- Where an underwater vehicle's tether arrives, this piece holds its plug and takes its pull.
- It bridges two rails whose inner faces are at y ±91 mm. M4 screws come through the rails at x 205 and 245, x measured aft from the vehicle's middle.
- The plug has an M16 × 1.5 shell, passes up from below at (212, 0) and is held by a nut 22 mm across flats.
- The tether's grip hooks to an M8 eye bolt with a 20 mm collar, at (248, 0). Worst pull is 260 N upward, the vehicle's full vertical thrust on a snagged tether.
- Two zinc discs, 40 mm across, hang below at (225, ±52) on M5 screws.
- Cables end at x 186 and a cross rod begins at x 274; stay between them.
- 40 a year, in sea water.

All the connections lie in one plane, so a flat plate does the job: 73 × 182 × 8 mm, laser-cut from 5052 aluminium. No bend or weld is needed.

The thickness comes from the rail screws. They enter the edges, and an M4 thread in 8 mm leaves 2 mm of metal on each side. The threads are 12 mm deep.

The pull bends the plate most on the centre line, where the plug's 16.5 mm hole and the M8 thread leave 48.5 mm of width. There 260 × 182/4 gives 11.8 N m, or about 23 MPa, far below what the alloy carries. The eye bolt and disc screws have threads cut straight through the plate, which saves nuts. Between the plug nut's corners and the eye's collar 13 mm remain for a spanner.

CAD program (build123d, mm):

```python
"""Tether plate."""

from build123d import *

Y = Vector(0, 1, 0)
Z = Vector(0, 0, 1)
SIDES = FORE, AFT = (-1, 1)
UP = (Align.CENTER, Align.CENTER, Align.MIN)
RAIL_Y = 91
BRIDGE_T = 8
BRIDGE_SCREW_X = (205, 245)
BRIDGE_IN = 192
CONNECTOR_X, STRAIN_EYE_X, TETHER_PLATE_END, ANODE_AT = 212, 248, 265, (225, 52)
PITCH = {3: 0.5, 4: 0.7, 5: 0.8, 6: 1, 8: 1.25}
CORE = {3: 2.5, 4: 3.3, 5: 4.2, 6: 5, 8: 6.8}


def hole(spot, along, d, depth, **more):
    return {"at": tuple(Vector(spot)), "along": tuple(along), "d": d, "depth": depth, **more}


def tapped(spot, along, size, depth, through=False):
    """A blind hole is drilled three pitches past its thread."""
    return hole(spot, along, CORE[size], depth if through else depth + 3 * PITCH[size], tap=size, tap_depth=depth, through=through)


def drill(holes):
    """Cuts the holes out of the part being built; threads are plain, at the major diameter."""
    for h in holes:
        with Locations(Plane(h["at"], z_dir=h["along"])):
            Cylinder(h.get("ream", h["d"]) / 2, h["depth"], align=UP, mode=Mode.SUBTRACT)
            if "tap" in h:
                Cylinder(h["tap"] / 2, h["tap_depth"], align=UP, mode=Mode.SUBTRACT)
            if "countersink" in h:
                Cone(h["countersink"] / 2, 0, h["countersink"] / 2, align=UP, mode=Mode.SUBTRACT)


def outline(corners):
    """A face from corners (x, y, radius)."""
    face = Face(Wire.make_polygon([c[:2] for c in corners]))
    for x, y, r in corners:
        if r:
            face = face.fillet_2d(r, [face.vertices().sort_by_distance((x, y, 0))[0]])
    return face if face.normal_at().Z > 0 else -face


def flipped(corners, sx=-1, sy=1):
    return [(sx * x, sy * y, r) for x, y, r in corners]


def both_sides(half):
    """The corners at +y, completed about the x axis."""
    return half + flipped(half, 1, -1)[::-1]


def bridge_edge_holes(end):
    return [tapped((end * x, s * RAIL_Y, 0), -s * Y, 4, 12) for s in SIDES for x in BRIDGE_SCREW_X]


ANODE_SPOTS = [(ANODE_AT[0], s * ANODE_AT[1]) for s in SIDES]
TETHER_PLATE_HOLES = bridge_edge_holes(1) + [tapped((x, y, BRIDGE_T / 2), -Z, size, BRIDGE_T, True) for (x, y), size in zip([*ANODE_SPOTS, (STRAIN_EYE_X, 0)], (5, 5, 8))]


def tether_plate_face():
    with BuildSketch() as s:
        add(outline(both_sides([(x, RAIL_Y, 3) for x in (BRIDGE_IN, TETHER_PLATE_END)])))
        with Locations((CONNECTOR_X, 0)):
            Circle(8.25, mode=Mode.SUBTRACT)  # takes the inlet plug's M16 x 1.5 shell
    return s.sketch.face()


face = tether_plate_face()
thickness = BRIDGE_T
holes = TETHER_PLATE_HOLES

with BuildPart() as p:
    extrude(face, thickness / 2, both=True)
    drill(holes)

result = p.part
```
